One thumb should release a robot vacuum cleaner's dust bin, and a push should lock it again. This piece is the button and catch in one, riding in the bin. Datum: robot centre on the floor, y rearward, z up; mm.
- Bin compartment: 32.8 wide, front wall at y 141.5, floor top at z 40, 2 thick, with a hole of diameter 4.5 at y 150.5.
- Window in the bin's rear face: 24.8 wide, z 47 to 61.4; outer face at radius 161.
- Catch in the top shell: a pocket 18 wide, lower edge at z 69.3, rear edge at y 152.1, roof at z 72.
- Spring on the compartment's floor, round the hole: outside 6.6, inside 5.5, 0.45 N/mm, free length 26.
- Foam seals push the bin rearward with 9 N.
- Must free the catch within 3 of travel; thumb force below 6 N.
- 100,000 a year.

Acetal slides on the bin without grease, so button, hook and guide can be a single moulding. A ledge along the button's lower edge takes the thumb.

The guide's lip stands 0.6 mm out from the front wall. Over a wall that leans forward to its foot, as the latch's other outer walls lean outward, it would be an undercut. So the wall below the lip leans back instead, from y 142.2 under the lip to y 142.3 at the foot, and the lower mould half forms it. The edges beside it, where the mould halves meet, lean 3 degrees.

The hook rises to z 71.7 and overlaps the catch by 2.4 mm, so 3 mm of travel frees it with 0.6 mm to spare. Its 25 degree ramp presses the latch down as the bin slides in.

Under the button a post of 4.2 mm passes through the spring and the compartment's floor. A screw and washer beneath the floor end the upward stroke. The spring is 19.2 mm long at rest. At 0.45 N/mm it gives 3.1 N, or 4.4 N with the button down; the softer one asked for below gives 1.3 N and 1.9 N.

The seals' 9 N on the hook tips the latch forward. A lip at z 60 meets the compartment's front wall and takes 9 x 31 / 21 = 13 N. Friction on hook, lip and post (26 N x 0.2) adds 5 N until the hook is free, so with this foam and spring the 6 N is missed unless the bin is pressed in: the thumb needs up to 4 + 5 = 9 N. Two changes are therefore asked of the neighbours. The seals' designer is asked for a softer foam that pushes with 5 N, which leaves 3 N of friction (15 N x 0.2). The spring's designer is asked for 0.45 mm wire in place of 0.55, with the same outside, coils and free length, which gives 0.19 N/mm and 1.8 N as the hook comes free. Together that is 1.8 + 3 = 4.8 N, which meets the 6 N. Either change alone leaves 7 N, so both are needed. The latch fits both as it is.

The model, in CadQuery:

```python
"""Bin latch. The thumb slides it down; its ramp rides under the top shell as the bin goes in."""

import math
import cadquery as cq

DRAFT, SHUT_OFF = 0.6, 3  # lean of a wall, and of an edge at which the halves of its mould meet
SMALL_CORNER = 0.8
SMALL = (2.2, 1.7, 2.4)
DECK_Z = 71
SHELL_R = 161
BIN_LATCH_Y = 150.5
BIN_LATCH_BOX = (18, 140)
BIN_LATCH_FLOOR = 38
BUTTON = (12, 50, 61)
HOOK_BACK, HOOK_TOP, HOOK_RAMP, HOOK_RIB_X = BIN_LATCH_Y + 1.6, DECK_Z + 0.7, 25, 5


def lean(height, draft=DRAFT):
    """How far a wall of this height leans."""
    return height * math.tan(math.radians(draft))


def outline(points, corner, r):
    """A polygon with one rounded corner."""
    return (
        cq.Sketch()
        .polygon([*points, points[0]])
        .vertices(cq.selectors.NearestToPointSelector((*corner, 0)))
        .fillet(r)
    )


def prism(x0, x1, y0, y1, z0, z1, r=0):
    """A block that has its size at z0 and narrows by the draft up to z1."""
    face = cq.Sketch().rect(x1 - x0, y1 - y0)
    if r:
        face = face.vertices().fillet(r)
    return (
        cq.Workplane("XY", origin=((x0 + x1) / 2, (y0 + y1) / 2, z0))
        .placeSketch(face)
        .extrude(z1 - z0, taper=DRAFT)
    )


def cupped(x0, x1, y0, y1, z0, z1, r):
    """A prism whose end at z1 has round edges."""
    return prism(x0, x1, y0, y1, z0, z1, r).faces(">Z").edges().fillet(SMALL_CORNER)


def turned(face, y=0):
    """A section drawn in (r, z), turned about an upright axis."""
    return cq.Workplane("YZ", origin=(0, y, 0)).placeSketch(face).revolve(360, (0, 0, 0), (0, 1, 0))


(x, low, high), y = BUTTON, BIN_LATCH_Y
ceiling = high - 1.8


def hook(run):
    """The hook's section, drawn in (y, z) and pulled along x."""
    corner = (HOOK_BACK, high)
    points = [
        (y + 0.8 - run, high - 1),
        (HOOK_BACK + 1, high - 1),
        (HOOK_BACK + 1, high),
        corner,
        (HOOK_BACK - 0.1, HOOK_TOP),
        (y + 0.9, HOOK_TOP),
        (y + 0.9 - run, HOOK_TOP - lean(run, HOOK_RAMP)),
    ]
    return cq.Workplane("YZ").placeSketch(outline(points, corner, SMALL_CORNER)).extrude(9, both=True)


# Body and button
button_corner = (SHELL_R - 3.3, low + 2.2)
button_section = outline(
    [
        (0, low),
        (SHELL_R - 0.4, low),
        (SHELL_R - 0.5, low + 1.6),
        button_corner,
        (SHELL_R - 3.4, high),
        (0, high),
    ],
    button_corner,
    SMALL_CORNER,
)
button = prism(-x, x, y, 170, low, high).intersect(turned(button_section))
latch = (
    prism(-x - 4, x + 4, BIN_LATCH_BOX[1] + 2, y + 6.3, low, high, 1)
    .union(button)
    .cut(cupped(-x - 2.4, x + 2.4, BIN_LATCH_BOX[1] + 3.6, y + 4.7, low, ceiling, 1))
    .cut(cupped(-x + 1.6, x - 1.6, y, y + 5.4, low, ceiling, 1))
)

# Below the guide's lip the front wall leans back, so that the lower mould half forms it
depth = ceiling - (low - 1)
front_x, front_y = x + lean(depth, SHUT_OFF), BIN_LATCH_BOX[1] + 2.2
relief = (
    cq.Workplane("XZ", origin=(0, y, 0))
    .polyline([(-front_x, low - 1), (front_x, low - 1), (x, ceiling), (-x, ceiling)])
    .close()
    .extrude(30)
    .intersect(
        cq.Workplane("YZ")
        .polyline([(130, low - 1), (front_y + lean(depth), low - 1), (front_y, ceiling), (130, ceiling)])
        .close()
        .extrude(x + 2, both=True)
    )
)
latch = latch.cut(relief)

# A lip that bears on the front wall of the latch's compartment, against the push of the seals
guide = cq.Workplane("XY", origin=(0, BIN_LATCH_BOX[1] + 1.63, ceiling)).box(
    2 * x, 1.37, high - ceiling, centered=(True, False, False)
)

# A boss that runs into its floor with a radius
foot, foot_r = 4.2 / 2 + lean(ceiling - BIN_LATCH_FLOOR), 0.6
boss = turned(
    outline(
        [
            (0, BIN_LATCH_FLOOR),
            (4.2 / 2, BIN_LATCH_FLOOR),
            (foot, ceiling),
            (foot + foot_r + 0.2, ceiling),
            (foot + foot_r + 0.2, ceiling + 0.5),
            (0, ceiling + 0.5),
        ],
        (foot, ceiling),
        foot_r,
    ),
    y,
)

# The hook and its two ribs
rib = hook(6.2).intersect(prism(HOOK_RIB_X - 0.9, HOOK_RIB_X + 0.9, 100, 170, high - 1, 80))
latch = (
    latch.union(guide)
    .union(boss)
    .union(hook(2.2).intersect(prism(-8, 8, 100, 170, high - 1, 80)))
    .union(rib)
    .union(rib.mirror("YZ"))
)

bore = cq.Workplane("XY", origin=(0, y, 0)).circle(SMALL[1] / 2).extrude(BIN_LATCH_FLOOR + 18)
result = latch.cut(bore)
```
